- Plain bearing at the ends of the wall and head pivots of a TV arm. It also supplies the friction that keeps the arm where it is left.
- Datum: the end face of the steel sleeve it sits in.
- Sleeve: 19 mm outside, 12 mm bore, reamed.
- Pin: 8 mm, plated and smooth.
- Beyond the sleeve's end there is 1 mm before the next steel face. At worst that is a hexagon bolt head, 16 mm across flats, pressing with 1.4 kN for years.
- Side load up to 1.3 kN on each bush; slow swings by hand, no grease.
- It must not fall out while the arm is being assembled.
- Six in each mount: 180,000 a year.

Slow, dry sliding under steady pressure suits acetal, injection moulded in one piece with its thrust washer.

The body is 12 mm long, so 1.3 kN on the 8 mm pin bears with about 13.5 MPa. The bore is 8.2 mm. The flange is 1 mm thick and as wide as the sleeve, 19 mm. Under the bolt head it is pinched between the 16 mm hexagon and the sleeve's 12 mm bore, an area of 108 mm², at 13 MPa.

A plain press fit in plastic relaxes, so two small barbed rings stand 0.15 mm proud of the 12.04 mm body and are crushed as it goes in. The inner end is 0.2 mm smaller in radius, to start it straight. Once the pivot is together, the flange is shut in and the bush cannot leave.

CAD program (FreeCAD, mm):

```python
"""Pivot bush."""

from math import radians, tan
import FreeCAD as App
import Part
from FreeCAD import Vector

SLEEVE_D = 19
PIVOT_D = 8
PIVOT_BORE = 12
PIVOT_BUSH_L = 12
PIVOT_FLANGE = 1
pin = PIVOT_D
sleeve = PIVOT_BORE
length = PIVOT_BUSH_L
flange = PIVOT_FLANGE
draft = 0

seat, bore = (sleeve + 0.04) / 2, (pin + 0.2) / 2
mouth = bore + (length + flange) * tan(radians(draft))
rings = [corner for z in (-9, -5) for corner in ((seat, z), (seat + 0.15, z + 0.5), (seat, z + 0.6))]
profile = [(mouth, flange), (bore, -length), (seat - 0.2, -length), (seat, 0.6 - length), *rings,
           (seat, 0), (SLEEVE_D / 2, 0), (SLEEVE_D / 2, flange)]
points = [Vector(x, 0, z) for x, z in profile]
face = Part.Face(Part.makePolygon(points + points[:1]))
bush = face.revolve(Vector(0, 0, 0), Vector(0, 0, 1), 360)

result = bush
Part.show(result)
```
